Please design the ground socket that joins a vacuum reaction tube to a manifold. Measure everything downwards from its mouth.

Two kinds of cone must seat in it, NS 24/29 and NS 24/40. Both are 24.0 mm across at the mouth and taper 1:10 on the diameter; they reach 29 mm and 40 mm down. A spring clip hooks behind the mouth to hold the joint.

At 43 mm the socket joins, permanently and vacuum-tight, a borosilicate 3.3 tube, 25.4 mm outside and 21.4 mm inside. Fingers work a valve close by, so stay within 45 mm diameter.

The joint is pushed on and pulled off with up to 20 N, lightly greased, and holds high vacuum. It meets solvent vapour and 121 °C steam. We need 1,000 a year.

The tube it is sealed to decides the material: borosilicate glass 3.3, so that both sides shrink alike. The blank is tooled on a glass lathe, annealed, then ground while it is still short, straight and easy to hold.

The taper follows the standard, from 24.0 mm at the mouth to 21.1 mm at 29 mm down, with a 0.5 mm lead at the edge. Beyond it the bore opens to 21.8 mm within 2 mm. The grinding tool runs out there without leaving a ledge, and the longer cone passes: its end is 20.0 mm wide at 40 mm down, where the bore is still about 21.5 mm.

A plain shank 14 mm long separates the ground face from the sealing flame. Its end matches the tube's 25.4 and 21.4 mm.

The outside follows the taper with a wall of about 2 mm and ends in a rounded bead, 30 mm across and about 3 mm high, for the clip.

The part in CadQuery (millimetres):

```python
"""Socket. Z points up from the taper's small end: the mouth is at z = 29, the end sealed to the tube at z = -14."""

import cadquery as cq

WALL = 2
MOUTH_R, TAPER, TAPER_L, MOUTH_LEAD = 12, 1 / 10, 29, 0.5
SHANK_R, SHANK_L, WAIST_R = 12.7, 14, 12.4
CUP_R, BEAD_R, BEAD_H = 13.8, 15, 3
RELIEF_R, RUN_OUT = 10.9, 2  # the bore widens below the taper, so that the longer NS 24/40 cone seats too


def taper(z):
    """The point of the socket's taper at z above its small end."""
    return MOUTH_R - (TAPER_L - z) * TAPER / 2, z


SOCKET_OUTSIDE = [(SHANK_R, -SHANK_L), (SHANK_R, -0.5, 1.5), (WAIST_R, 0.5, 2),
                  (CUP_R, TAPER_L - BEAD_H - 0.5, 0.8), (BEAD_R, TAPER_L - BEAD_H + 0.4, 1.2), (BEAD_R, TAPER_L, 1.5)]
SHANK_INSIDE = [(SHANK_R - WALL, -SHANK_L), (RELIEF_R, -RUN_OUT, 2)]
SOCKET_INSIDE = [taper(0), taper(TAPER_L - MOUTH_LEAD), (MOUTH_R + MOUTH_LEAD, TAPER_L)]


def half_section(corners):
    """The face in the XZ plane between the axis and a line of corners."""
    start = (0, corners[0][1])
    section = cq.Sketch().polygon([start, *[corner[:2] for corner in corners], (0, corners[-1][1]), start])
    for r, z, radius in (corner for corner in corners if len(corner) == 3):
        section = section.vertices(cq.selectors.NearestToPointSelector((r, z, 0))).fillet(radius).reset()
    return section


outside = cq.Workplane("XZ").placeSketch(half_section(SOCKET_OUTSIDE)).revolve(360, (0, 0, 0), (0, 1, 0))
inside = (
    cq.Workplane("XZ")
    .placeSketch(half_section([*SHANK_INSIDE, *SOCKET_INSIDE]))
    .revolve(360, (0, 0, 0), (0, 1, 0))
)
socket = outside.cut(inside)

result = socket
```
